- Datum: the rear face of a pair of angular contact bearings, 10 x 26 x 8 mm each, in the housing of an actuator's screw.
- Job: clamp their outer rings with about 3 kN, so that 765 N of rearward thrust can't lift them. It must be removable.
- Housing: 26 mm bore round the bearings, opened to 27 mm from 0.5 mm ahead of the datum; M28 x 1 female thread from 1 to 8 mm behind them; end face at 8 mm.
- It may touch only the outer ring, whose face starts at 20.9 mm diameter.
- Turning inside it: a lock nut 18.5 mm across, ending at 8 mm. A turning pulley starts at 10 mm.
- Clean, greased surroundings.
- 5,000 needed each year.

A threaded ring gives the clamp force in the little length there is. At 15 N m, with a torque factor of 0.18, an M28 thread gives 15 / (0.18 x 0.028) = 3.0 kN, four times the thrust. It is turned from 6061-T6.

The first 2 mm is a plain nose, 25.9 mm across. It passes inside the housing's thread, which has a 27 mm core, and reaches the outer ring. The 21 mm bore keeps the piece off the inner ring and clears the turning lock nut by 1.25 mm a side. Clamp force and thrust together put less than 30 MPa on the nose.

The ring is 9 mm long. It stands 1 mm out of the housing and stays 1 mm short of the pulley. About 4.5 mm of full thread engages. One cut across the rear face, 4 mm wide and 2 mm deep, makes two opposite slots for a peg spanner.

The model, in build123d:

```python
"""Bearing stopper."""

from collections import namedtuple
from build123d import *

Tap = namedtuple("Tap", "d pitch depth drilled")  # thread, and the depth of its tap drill
EDGE = 0.3  # broken edge
BODY_L = 376.5
THRUST = (10, 26, 8)
HOUSING_PILOT_L = 9
HOUSING_BORE = 21
SPIGOT_PLAY = 0.05
HOUSING_END_Y = BODY_L + HOUSING_PILOT_L
THRUST_Y, THRUST_PROUD = 361.5, 0.5
THRUST_END_Y = THRUST_Y + 2 * THRUST[2]
CLAMP_TAP = Tap(28, 1, 7, HOUSING_END_Y - THRUST_END_Y + THRUST_PROUD)  # the bearing stopper is a ring nut, tightened to 15 N m: 3 kN on the outer rings
CLAMP_L, CLAMP_NOSE_L, CLAMP_SLOT_W, CLAMP_SLOT_DEPTH = 9, 2, 4, 2


def chamfered(corners):
    """The (diameter, z) points of an outline, with 45 degree chamfers at the corners that name one."""
    points = []
    for k, (d, z, *size) in enumerate(corners):
        if not size:
            points.append((d, z))
            continue
        for nd, nz, *_ in (corners[k - 1], corners[k + 1]):
            run = max(abs(nd - d) / 2, abs(nz - z))
            points.append((round(d + (nd - d) * size[0] / run, 3), round(z + (nz - z) * size[0] / run, 3)))
    return points


def sleeve(outside, inside=None):
    """Outer and inner outline of a turned piece, with their end chamfers worked out against each other."""
    inside = inside or [(0, outside[0][1]), (0, outside[-1][1])]
    return chamfered([inside[0][:2], *outside, inside[-1][:2]])[1:-1], chamfered([outside[0][:2], *inside, outside[-1][:2]])[1:-1]


def bearing_stopper_outline():
    nose = THRUST[1] - 2 * SPIGOT_PLAY
    return sleeve([(nose, 0, EDGE), (nose, CLAMP_NOSE_L), (CLAMP_TAP.d, CLAMP_NOSE_L, 0.7), (CLAMP_TAP.d, CLAMP_L, 0.7)], [(HOUSING_BORE, 0, EDGE), (HOUSING_BORE, CLAMP_L, EDGE)])


def half_section(outside, inside=()):
    with BuildSketch(Plane.XZ) as section:
        with BuildLine():
            Polyline([(d / 2, z) for d, z in [*outside, *reversed(inside)]], close=True)
        make_face()
    return section.sketch


with BuildPart() as stopper:
    revolve(half_section(*bearing_stopper_outline()), Axis.Z)
    with BuildSketch(Plane.XY.offset(CLAMP_L)):  # slots for a peg spanner
        Rectangle(2 * CLAMP_TAP.d, CLAMP_SLOT_W)
    extrude(amount=-CLAMP_SLOT_DEPTH, mode=Mode.SUBTRACT)

result = stopper.part
```
